Four of these stand in the upper box of a rover and hold up its solar deck, eight a year in all. From the top face of the 2 mm plate on which it stands, each meets an M4 screw from below, a deck bearer 8 mm wide whose underside lies at 113 mm and whose M4 screw reaches 9.5 mm down, and on its outer face two 1 mm skin sheets that butt on its middle line, with M3 screws 5 mm to either side at heights of 20 and 93. It carries about 10 N of deck, and up to 200 N if somebody leans on a corner.

Strength hardly matters here: 200 N on a 20 × 10 bar is 1 MPa. The screws decide the size.

Two skins meet on the post, so it needs two columns of M3 holes 10 mm apart, and 20 mm of width leaves 3.5 mm outside each hole. A depth of 10 mm gives the M3 threads plenty of length, and leaves 3 mm beside the M4 thread in each end. Folded sheet would need nuts at all six places.

So it is a 113 mm length of 6061 flat bar, sawn, then drilled and tapped in a jig. The M4 threads are 11 deep, and their drill points end at about 14 mm, short of the cross holes at 20. The M3 holes go right through, which is easier to tap and to clear of chips.

The part in FreeCAD (millimetres):

```python
"""Deck post."""

from math import radians, tan

import FreeCAD as App
import Part
from FreeCAD import Vector

PITCH = {2: 0.4, 2.5: 0.45, 3: 0.5, 4: 0.7, 5: 0.8, 6: 1}
TOP_Z = 578
SKIN_T = 1
POST, POST_COLUMN, POST_ROW = (20, 10), 5, 20
DECK_Z = 715
FRAME_T = 4
BEARER_H = 20
UP, DOWN = Vector(0, 0, 1), Vector(0, 0, -1)


def drill(origin, into, d, depth):
    return Part.makeCylinder(d / 2, depth, origin, into)


def tap(origin, into, size, depth):
    """A blind thread, with its tap drill three pitches deeper."""
    core, drilled = (size - PITCH[size]) / 2, depth + 3 * PITCH[size]
    thread = Part.makeCylinder(size / 2, depth, origin, into)
    tap_drill = Part.makeCylinder(core, drilled - depth, origin + into * depth, into)
    tip = Part.makeCone(core, 0, core / tan(radians(59)), origin + into * drilled, into)
    return thread.multiFuse([tap_drill, tip])


UPPER_H = DECK_Z - FRAME_T - TOP_Z
DECK_POST_L = UPPER_H - BEARER_H
INWARD = Vector(0, 1, 0)


def skin_holes(length, rows, columns=(-1, 1)):
    """On the outside of the skin, before a post."""
    heights = [POST_ROW + k * (length - 2 * POST_ROW) / (rows - 1) for k in range(rows)]
    return [Vector(i * POST_COLUMN, -POST[1] / 2 - SKIN_T, z) for z in heights for i in columns]


length = DECK_POST_L
rows = 2

post = Part.makeBox(POST[0], POST[1], length, Vector(-POST[0] / 2, -POST[1] / 2, 0))
holes = [tap(Vector(0, 0, 0), UP, 4, 11), tap(Vector(0, 0, length), DOWN, 4, 11)]
holes += [drill(p + INWARD * SKIN_T, INWARD, 3, POST[1]) for p in skin_holes(length, rows)]
for hole in holes:
    post = post.cut(hole)

result = post.removeSplitter()
Part.show(result)
```
